One side of a robot's elbow turns on this journal, which is pressed through a fork's ear into the bearing of the arm between; 600 are needed a year. Measured inward from the ear's outer face, the ear has a 60 H7 bore 32 mm long, a 60 × 85 × 8 mm seal lies from 36 to 44 mm, and the cone of a 50 × 80 × 20 mm tapered roller bearing from 44 to 64 mm, with a 0.5 mm shim on its outer side. At 102 mm it meets the opposite journal, to which an M16 tie bolt with a 24 mm head clamps it at 180 Nm; outside, a KM12 nut (M60 × 2, 11 mm wide) lies on the ear and a cap plugs into a 34 mm bore. The drive's peak puts 30 kN on it.

From the press seat inward, each diameter is smaller than the last, so the journal slides home without marking a seat: 60.06 mm press seat, 59.85 mm seal track, 49.97 mm bearing seat, 47 mm nose. A cone leads the seal's lip onto its track.

The nose runs on to 102 mm and butts on its fellow. The tie bolt, about 56 kN at 180 Nm, then loads steel and not the rollers; the shim alone sets the preload.

Bending is mild. At the ear's inner face 30 kN acts on 22 mm, which gives 660 Nm and about 31 MPa. I still choose quenched and tempered 42CrMo4, turned from bar, since the seats and thread must stand being pressed in and drawn out again.

The M60 × 2 thread stands outside the ear, where a puller screwed on in the nut's place can draw the journal out. The nut alone can't: turned against the ear, it jams on the press seat's shoulder after 3 mm, and the press seat needs 33.5 mm to come free. The bolt's head bears 16 mm below the ear's face in the 34 mm bore, clear of the cap. Nose and all seats are turned in one chucking.

CAD program (FreeCAD, mm):

```python
"""Elbow journal. z = 0 is the ear's outer face, and inward is -z."""

import FreeCAD as App
import Part
from FreeCAD import Vector

SLIP = 0.03
PRESS = 0.06
CLEAR = {3: 3.4, 4: 4.5, 5: 5.5, 6: 6.6, 8: 9, 10: 11, 12: 13.5, 16: 17.5}
FORK_GAP = 4  # from a cored fork to the eye that swings in it
FORK_IN = 70
FORK_OUT = 102
ELBOW_HUB = FORK_IN - FORK_GAP

LARGE_TAPER = {"bore": 50, "width": 20}  # 32010 X; width over cup and cone
SEAL_W = 8
TRACK_UNDER, TRACK_LEAD_IN = 0.15, 4  # a seal's track is h11, and so passes the fork's bore unmarked; its cone starts this much smaller
SHIM = 0.5  # picked to the measured width over a pivot's cones for 2 to 3 kN of preload
ELBOW_D, ELBOW_BOLT_SEAT = 60, -16
Z = Vector(0, 0, 1)


def round_piece(profile):
    """A piece revolved about z from (radius, z) points."""
    points = [Vector(r, 0, z) for r, z in profile]
    section = Part.Face(Part.makePolygon(points + points[:1]))
    return section.revolve(Vector(0, 0, 0), Z, 360)


def seal_track(d, z, way):
    """From a journal's shoulder at z: the cone that leads the seal's lip on, and its track."""
    return [(d - TRACK_LEAD_IN, z), (d - TRACK_UNDER, z + way * 3.5), (d - TRACK_UNDER, z + way * (SEAL_W + 1))][::way]


def journal_end(bearing, d, length, ear):
    """A journal from the pivot's middle: the nose that butts on its fellow, the cone's seat, the shim's shoulder, the seal's track, and the press seat's lead-in."""
    seat, front = bearing["bore"], -length - SHIM - bearing["width"]
    return [(seat - 5, -ear), (seat - 3, 1 - ear), (seat - 3, front - 2), (seat - SLIP, front), (seat - SLIP, -length),
            *seal_track(d, -length, 1), (d + PRESS, SEAL_W + 2 - length)]


ELBOW_JOURNAL_L = FORK_OUT - ELBOW_HUB + SEAL_W - SHIM
RING_NUT_END = 14  # the elbow's journals are drawn out by the ring nuts' threads
ELBOW_SHANK = [*journal_end(LARGE_TAPER, ELBOW_D, ELBOW_JOURNAL_L, FORK_OUT), (ELBOW_D + PRESS, -3), (57, -3), (57, 2),
               (ELBOW_D, 2), (ELBOW_D, RING_NUT_END - 1.5), (57, RING_NUT_END)]

bore = [(CLEAR[16], -FORK_OUT), (CLEAR[16], ELBOW_BOLT_SEAT), (34, ELBOW_BOLT_SEAT), (34, RING_NUT_END)]

result = round_piece([(d / 2, z) for d, z in ELBOW_SHANK + bore[::-1]])
Part.show(result)
```
